When packs are craned into a rack, glass or slings can swing back between its posts and catch the legs of the walkway behind. I want fenders that meet them first and let them slide off sideways.

They go on a horizontal steel angle that runs along the walkway. Its vertical leg is 70 mm high and 5 mm thick and can be drilled. The fronts of the walkway's legs stand 72 mm ahead of this leg's face, so the fender must reach at least 25 mm beyond them. Reckon with a push of 1 kN. A damaged one should be replaceable with spanners. Six to a machine, 360 a year.

A short piece of heavy rectangular tube, laid across, is already a box that can take a push. I use 110 x 60 x 5 mm S235. Its 110 mm depth reaches 38 mm past the walkway's legs, and its 60 mm height fits on the angle's 70 mm leg.

Both ends are mitred by 20 degrees. The back is 170 mm long and the front 90, so a sling or an edge that arrives off-centre meets a slope and not a square corner. The saw makes these cuts as it parts the tube.

Two 11 mm holes in the back wall, 70 mm apart, take M10 bolts. The open ends let a spanner reach the nuts inside, so no thread or welded nut is needed. A 1 kN push runs straight back through the top and bottom walls, 900 mm² at the front, at about 1 MPa.

The model, in FreeCAD:

```python
"""Sheet guide. Its origin is the tube's middle; z is up, and its back, at y = 55, lies on the angle's face."""

import math
import FreeCAD as App
import Part
from FreeCAD import Vector

SHEET_GUIDE = (110, 60, 5, 170)
SHEET_GUIDE_BOLT = 35
GUIDE_MITRE = 20


def rounded_bar(w, h, r, start, end):
    """A bar along x, w wide in y and h high in z, with its long edges rounded."""
    bar = Part.makeBox(end - start, w, h, Vector(start, -w / 2, -h / 2))
    middle = (start + end) / 2
    return bar.makeFillet(r, [e for e in bar.Edges if abs(e.CenterOfMass.x - middle) < 1e-6])


def tube(section, start, end):
    """A length of rectangular tube to EN 10219, along x; section: width (level), height, wall."""
    w, h, wall = section
    outer = rounded_bar(w, h, 2 * wall, start, end)
    inner = rounded_bar(w - 2 * wall, h - 2 * wall, wall, start, end)
    return outer.cut(inner)


deep, high, wall, length = SHEET_GUIDE
part = tube((deep, high, wall), -length / 2, length / 2)

run = deep * math.tan(math.radians(GUIDE_MITRE))
for s in (-1, 1):
    corners = [
        Vector(s * length / 2, deep / 2, -high),
        Vector(s * (length / 2 - run), -deep / 2, -high),
        Vector(s * length / 2, -deep / 2, -high),
    ]
    wedge = Part.Face(Part.makePolygon(corners + corners[:1])).extrude(Vector(0, 0, 2 * high))
    part = part.cut(wedge)

for s in (-1, 1):
    part = part.cut(Part.makeCylinder(11 / 2, wall, Vector(s * SHEET_GUIDE_BOLT, deep / 2, 0), Vector(0, -1, 0)))

result = part.removeSplitter()
Part.show(result)
```
